- Carries a model servo's horn on top of its output shaft and passes on 0.54 N m at stall, with 54 N of side pull, without play.
- Heights are from the top face of the upper bearing, which has a 4 mm bore and an inner ring 5.1 mm across. This part keeps that ring against the shaft's flange and may touch no other part of the bearing.
- The shaft's end is a knurled stub, 3.8 mm in diameter, ending at 3.9, with an M2.5 thread inside.
- The case's roof ends at 0.65 and has a hole of 6.1 mm.
- The horn has the standard 25-tooth spline, 5.9 mm over the tips and 5.2 mm at the roots. It needs 4 mm above the roof and is held by an M2.5 screw.
- Dry surroundings; exposed to hands and air. 20,000 a year.

Twenty-five teeth on 5.9 mm are finer than module 0.24, and our shop hobs nothing under 0.3. Metal injection moulding gives the spline, collar and bore in one shot, and stainless 316 suits a part that stays exposed.

The bore is 3.72 mm, so the knurl bites 0.08 mm on the diameter. At stall the knurl carries 0.54 / 0.0019 = 284 N round its surface, about 7 MPa over some 3.3 mm of length. Under the spline's roots 0.74 mm of wall remains.

A collar of 4.8 mm rests on the 5.1 mm inner ring and clears the rest of the bearing. The spline begins 0.35 mm higher. The bore is 4.1 mm deep, which leaves a top lip of 0.55 mm with its underside 0.2 mm above the stub's end. A ring of normal class may be 0.12 mm narrow; the collar still seats first, with 0.08 mm to spare. With a gap of only 0.05 mm the lip would land on the stub and leave such a ring 0.07 mm loose.

The part fills from the centre of the top. The 2.6 mm drill for the horn screw then takes the sprue out, and a countersink of 3.4 mm leads the screw in.

The model, in build123d:

```python
"""Spline head. Its collar shuts the upper inner ring in against the shaft's flange.
Moulded in stainless steel, since no hob is fine enough for the spline"""

from math import cos, pi, sin
from build123d import *

EDGE = 0.3
BREAK = 0.1
SPLINE_TEETH, SPLINE_D, SPLINE_ROOT, SPLINE_LAND = 25, 5.9, 5.2, 0.15
SPLINE_TOP, SPLINE_FOOT, SPLINE_CHAMFER, ROOF_HOLE = 24, 19.7, 0.4, 6.1
HORN_SINK = 3.4
UPPER_W = 2
UPPER_Z = 17.35
COLLAR_Z = UPPER_Z + UPPER_W
FLANGE_D = 4.8
STUB_D, KNURL_BITE, HEAD_LIP, HEAD_HOLE = 3.8, 0.08, 0.55, 2.6  # the spline head is pressed onto a straight knurl; its lip clears the stub even on a narrow ring


def polar(radius, angle):
    return radius * cos(angle), radius * sin(angle)


def turned(*points):
    """The half section of a round piece, from (radius, height) corners."""
    with BuildSketch(Plane.XZ) as section:
        Polygon(*points, align=None)
    return section.sketch


def spline_corners():
    """V teeth with a land at tip and root."""
    step, corners = 2 * pi / SPLINE_TEETH, []
    for k in range(SPLINE_TEETH):
        for diameter, middle in ((SPLINE_D, k * step), (SPLINE_ROOT, (k + 0.5) * step)):
            corners += [polar(diameter / 2, middle + side * SPLINE_LAND / diameter) for side in (-1, 1)]
    return corners


def head_profile(rim, hole):
    """(radius, height) of the spline head, from its bore's floor round the outside to its countersink."""
    bore, collar, face = (STUB_D - KNURL_BITE) / 2, FLANGE_D / 2, SPLINE_D / 2 - SPLINE_CHAMFER
    foot, top = SPLINE_FOOT - COLLAR_Z, SPLINE_TOP - COLLAR_Z
    return [(hole, top - HEAD_LIP), (bore, top - HEAD_LIP), (bore, EDGE), (bore + 2 * BREAK, 0), (collar, 0), (collar, foot), (rim, foot),
            (rim, top - rim + face), (face, top), (HORN_SINK / 2, top), (hole, top - (HORN_SINK - HEAD_HOLE) / 2)]


with BuildPart() as head:
    revolve(turned(*head_profile(ROOF_HOLE / 2, HEAD_HOLE / 2)), Axis.Z)
    with BuildSketch():
        Polygon(*spline_corners(), align=None)
    extrude(amount=SPLINE_TOP - COLLAR_Z, mode=Mode.INTERSECT)

result = head.part
```
